Between a robot's turret and its base motor, this part sets the motor's height and lets a fitter adjust the gear backlash by about 0.2 mm each way, at a 20° pressure angle. From the centre of the turret's pad, faced 112 mm across with a 60 mm bore 6 mm deep, the motor's face must stand 21 mm up, and the casting round the pad stands up to 4.5 mm above it; the motor is 130 mm square with a 110 mm pilot, 5 mm high, and four M8 screws on a 145 mm circle driven from above, and its 43.5 mm pinion passes down through the part. The motor's shaft is oil-tight, and its flange has an O-ring of 114 mm bore. A round hood, 62 mm across and centred 88.5 mm away (12.3 mm toward -x and 87.6 mm toward -y, along the motor's sides), rises 11.5 mm above the pad; grease must stay inside, peak motor torque is 17 N m, and the yearly need is 1,500.

Backlash changes by 2 × tan 20° times the motor's shift, so 0.3 mm each way gives 0.22 mm. The motor's recess is therefore 110.6 mm across instead of a close fit, and the four M8 screws clamp the motor once the mesh is right.

A close 60 mm spigot fixes the adapter itself on the turret. Its four M6 screws sit in counterbores in the floor of the motor's recess, so the motor covers them. The upper plate is 15 mm thick, enough for the full 13 mm reach of the motor's screws. Below it a 108 mm boss fits the faced pad, and its 6 mm height lifts the plate 1.5 mm clear of the casting round it. A 66 mm relief under the plate's edge clears the hood by 2 mm round and 1 mm above.

The pinion has a 48 mm way, and an O-ring groove outside the screws seals the pad. The motor's own O-ring seals on the plate's top face. I mill the part from 6061 plate in two set-ups, then tumble and anodise it.

The model, in CadQuery:

```python
"""Motor adapter."""

from math import cos, radians, sin

import cadquery as cq

LEAD_IN = 0.5
FIT = 0.04
CLEARANCE = {3: 3.4, 4: 4.5, 5: 5.5, 6: 6.6, 8: 9, 10: 11, 16: 18}
CORD, GROOVE_WIDTH, GROOVE_DEPTH = 1.5, 2, 1.15  # O-rings in face grooves


def polar(radius, angle):
    return radius * cos(radians(angle)), radius * sin(radians(angle))


MOTOR_FRAME, MOTOR_PILOT, MOTOR_PILOT_HEIGHT, MOTOR_CIRCLE, MOTOR_SCREW = 130, 110, 5, 145, 8
MODULE = 1.5
PINION_TEETH = 27
GEAR_TEETH = 91
MESH_TRAVEL = 0.3  # the J1 motor slides so far each way in its recess: the backlash is set with a dial gauge, and the motor's four screws clamp it
J1_MOTOR_ANGLE = 82
J1_MOTOR_AT = polar(MODULE * (PINION_TEETH + GEAR_TEETH) / 2, J1_MOTOR_ANGLE)
J1_MOTOR_Z = 342
J1_PAD_Z = 321
ADAPTER_SPIGOT, ADAPTER_SPIGOT_LENGTH, ADAPTER_BOSS, ADAPTER_PLATE, ADAPTER_BORE = 60, 5, 108, 15, 48
ADAPTER_RING = 98
ADAPTER_BOLTS = [polar(43, a) for a in (-10, 55, 125, 190)]
ADAPTER_HEIGHT = J1_MOTOR_Z - J1_PAD_Z
PLATE_Z = ADAPTER_HEIGHT - ADAPTER_PLATE
PILOT_DEPTH = MOTOR_PILOT_HEIGHT + 1

# plate, boss and spigot
body = (
    cq.Workplane("XY", origin=(0, 0, PLATE_Z))
    .rect(MOTOR_FRAME, MOTOR_FRAME)
    .extrude(ADAPTER_PLATE)
    .edges("|Z")
    .fillet(12)
    .faces("<Z")
    .workplane(origin=(0, 0, 0))
    .circle(ADAPTER_BOSS / 2)
    .extrude(PLATE_Z)
    .faces("<Z")
    .workplane(origin=(0, 0, 0))
    .circle((ADAPTER_SPIGOT - FIT) / 2)
    .extrude(ADAPTER_SPIGOT_LENGTH)
    .faces("<Z")
    .edges()
    .chamfer(LEAD_IN)
)

# The face groove for the O-ring
groove = (
    cq.Workplane("XY")
    .circle((ADAPTER_RING + CORD + GROOVE_WIDTH) / 2)
    .circle((ADAPTER_RING + CORD - GROOVE_WIDTH) / 2)
    .extrude(GROOVE_DEPTH)
)
body = body.cut(groove)

# motor pilot, with its lead-in
body = (
    body.faces(">Z")
    .workplane(origin=(0, 0, 0))
    .hole(MOTOR_PILOT + 2 * MESH_TRAVEL, PILOT_DEPTH)
    .faces(">Z")
    .edges("%CIRCLE")
    .edges(cq.selectors.RadiusNthSelector(-1))
    .chamfer(LEAD_IN)
)

# pinion way
body = body.faces(">Z").workplane(origin=(0, 0, 0)).hole(ADAPTER_BORE)

# hood relief
hood_relief = (
    cq.Workplane("XY", origin=(-J1_MOTOR_AT[0], -J1_MOTOR_AT[1], PLATE_Z))
    .circle(66 / 2)
    .extrude(6.5)
)
body = body.cut(hood_relief)

# pad screws and their counterbores
body = (
    body.faces(">Z")
    .workplane(offset=-PILOT_DEPTH, origin=(0, 0, 0))
    .pushPoints(ADAPTER_BOLTS)
    .cboreHole(CLEARANCE[6], 11, 6)
)

# motor screws
result = (
    body.faces(">Z")
    .workplane(origin=(0, 0, 0))
    .polarArray(MOTOR_CIRCLE / 2, 45, 360, 4)
    .hole(MOTOR_SCREW)
)
```
